A track's free wheel turns on this fixed pin, which stands out of a moulded ABS post.
1. The post is 6.4 mm across at its end, with a hole of 2.58 mm, 6.5 mm deep, that opens to 3 mm behind.
2. The wheel's hub is 11.8 mm long and 6.4 mm across, with a 3.7 mm bore. It needs about 0.15 mm of play at each end, without gauging at assembly.
3. The load is 28 N across the pin, 5.95 mm from the post's face, from a hand leaning on the robot and the track's pull together.
4. The wheel must not come off, and is put on from outside.
5. Indoor use, lightly greased; 200,000 needed a year.

End play without a gauge calls for a shoulder. The pin is pressed in until its 3.5 mm shank meets the post's face. The shank is 12.1 mm long, so the 11.8 mm hub keeps 0.3 mm in all. A 6 mm head, 1.2 mm thick, holds the wheel on.

The end in the post is reduced to 2.5 mm and knurled, so that its crests, 2.7 mm across, bite into the 2.58 mm hole. The thinner end also leaves 1.9 mm of plastic round it, where the full shank would leave 1.45 mm.

The neck at the post's face is the weakest section. 28 × 5.95 = 167 N mm on 1.53 mm³ gives about 109 MPa, which low-carbon steel carries easily. That steel also heads well cold, and one machine forms both the head and the reduced end. A 0.3 mm chamfer leads the pin into its hole.

CAD program (CadQuery, mm):

```python
"""Idler pin. Headed; its knurled end is pressed into the frame up to the shoulder, which sets the idler's end play."""

import cadquery as cq

LEAD = 0.3  # lead-in of bores and spigots
KNURL_D = 2.5  # the knurl is left undrawn; its crests stand 0.2 over this, 2.7 across
IDLER_HUB_X, IDLER_D, IDLER_HEAD, IDLER_GRIP = (31.2, 43), 3.5, (6, 1.2), 6.5
END_PLAY = 0.15
POST_X = IDLER_HUB_X[0] - END_PLAY
IDLER_L = IDLER_HUB_X[1] + END_PLAY - POST_X

pin = (
    cq.Workplane("XY")
    .circle(IDLER_HEAD[0] / 2)
    .extrude(IDLER_HEAD[1])
    .faces("<Z")
    .workplane()
    .circle(IDLER_D / 2)
    .extrude(IDLER_L)
    .faces("<Z")
    .workplane()
    .circle(KNURL_D / 2)
    .extrude(IDLER_GRIP + LEAD)
)
pin = pin.faces("<Z").edges().chamfer(LEAD)
pin = pin.faces(">Z").edges().fillet(LEAD)

result = pin
```
